We need 20,000 seals a year for the joint between the base and the hinged cover of a busbar tap-off box. The box must be IP55 when shut. The seal stays with the cover when it opens.

Take sizes from the centre of the joint. The base presses on the seal with a tongue 2.4 mm wide. The tongue's outer edge is a rectangle of 181.7 × 95.7 mm with 5.4 mm corners. When the cover is shut, the tongue stops 2.8 mm short of the cover's flat seat.

Beside the two hooks that seat is only a strip, from 44.9 to 48.8 mm off the long centre line. Elsewhere it is wider.

One small screw and two small hinges hold the cover shut, so the seal must yield easily. It works indoors at 40 °C, in a box warmed by about 18 W.

One screw has to close more than half a metre of joint, so the seal is soft closed-cell EPDM foam. It is die cut from self-adhesive sheet, and the adhesive keeps it on the cover. It is one closed ring, with no butt joint to leak.

The sheet is 4 mm thick. Shut, it is squeezed by 4 − 2.8 = 1.2 mm, or 30 percent. A 3 mm sheet would be squeezed by only 0.2 mm, which any warp in the cover could use up. A 5 mm sheet would be squeezed by 44 percent and push harder on the screw and hinges.

The ring is 3.5 mm wide, 183 × 97 mm outside and 176 × 90 mm inside. That fits the narrow strip of seat beside the hooks. It also overlaps the 2.4 mm tongue by about 0.5 mm on each side, so the tongue still lands fully on foam if the ring is stuck down slightly off its line.

CAD program (FreeCAD, mm):

```python
"""Cover gasket. The centre of the joint is at x = 90, y = 0; the tongue meets the face at z = 0, and the face at z = 4 sticks to the cover."""

import FreeCAD as App
import Part
from FreeCAD import Vector

LENGTH = 180
WIDTH = 94
CORNER = 4.5
GASKET_IN = 2
GASKET_W = 3.5
GASKET_T = 4


def oblong(x0, x1, width, radius):
    core = Part.makePlane(
        x1 - x0 - 2 * radius,
        width - 2 * radius,
        Vector(x0 + radius, -width / 2 + radius, 0),
    )
    return core.makeOffset2D(radius)


def plan(out):
    """The outline of the tub at the seam, grown by out."""
    return oblong(-out, LENGTH + out, WIDTH + 2 * out, CORNER + out)


# Self-adhesive foam under the cover's rim
up = Vector(0, 0, GASKET_T)
outer = plan(GASKET_W - GASKET_IN).extrude(up)
inner = plan(-GASKET_IN).extrude(up)
gasket = outer.cut(inner)

result = gasket
Part.show(result)
```
